Fixed connection point for the leads of a robot track; cabinet plugs arrive on one side and the leads run on into a cable chain.

- Datum: z = 0 is the top of a 100 mm wide steel bearer that crosses below; y = 0 is the chain's centreline. The leads leave in +x, at z = 43.
- Sockets, each screwed in from the plug side by a 1.5 mm pitch thread: two switch, one resolver and one data, M16, 20 mm across flats; power, M20, 24 mm; robot, M32, 41 mm; air, M22, 26 mm.
- Lanes in the chain, y: switches -70 and -63, resolver -53, power -39, data -8, robot 28, air 64.
- An earth lug and toothed washer, 2.2 mm together, are held by an M6 × 8 screw near y = -24, which mustn't touch the bearer.
- Room: y = ±110, up to z = 250.
- Load: a 300 N pull on any plug. Indoors, dusty.
- Quantity: 200 a year.

A standard 100 × 100 × 8 angle in S235 gives an upright for the sockets and a foot that covers the bearer's full width for welding. It is sawn to 200 mm, tapped and tumbled, with nothing to fold.

The small leads run 7 to 14 mm apart in the chain, but their sockets are 20 mm or more across. So the sockets stand in two rows. Resolver, power, robot and air sit at z = 43, level with the chain; the switch and data sockets sit at z = 81.

The 8 mm wall gives five turns of the 1.5 mm threads. A 300 N pull at the upper row bends the upright to 300 × 81 / 2,133 = 11 MPa, so thread length sets the wall, not strength.

The earth thread is in the foot, 60 mm behind the plug face. Its screw enters 5.8 of the 8 mm and stays clear of the bearer.

CAD program (FreeCAD, mm):

```python
"""Socket angle."""

import FreeCAD as App
import Part
from FreeCAD import Vector

FOOT_T = 15
CHAIN_H = 80
TROUGH_T = 3
CHAIN_Z = FOOT_T + TROUGH_T + CHAIN_H / 2
ANGLE = 100
ANGLE_T = 8
ANGLE_L = 200
ANGLE_EARTH_X = 60
# y, z, thread
LEADS = {
    "minus": (-78, 96, 16),
    "plus": (-44, 96, 16),
    "resolver": (-76, CHAIN_Z, 16),
    "power": (-36, CHAIN_Z, 20),
    "data": (-14, 96, 16),
    "robot": (28, CHAIN_Z, 32),
    "air": (74, CHAIN_Z, 22),
}
EARTH_LANE = -24
DOWN = Vector(0, 0, -1)

ANGLE_HOLES = [Part.makeCylinder(thread / 2, ANGLE_T, Vector(0, y, z - FOOT_T), Vector(1, 0, 0))
               for y, z, thread in LEADS.values()]
ANGLE_HOLES += [Part.makeCylinder(6 / 2, ANGLE_T, Vector(ANGLE_EARTH_X, EARTH_LANE, ANGLE_T), DOWN)]

points = [(0, 0), (ANGLE, 0), (ANGLE, ANGLE_T), (ANGLE_T, ANGLE_T), (ANGLE_T, ANGLE), (0, ANGLE), (0, 0)]
section = Part.Face(Part.makePolygon([Vector(x, -ANGLE_L / 2, z) for x, z in points]))
angle = section.extrude(Vector(0, ANGLE_L, 0))
angle = angle.cut(ANGLE_HOLES)

result = angle
Part.show(result)
```
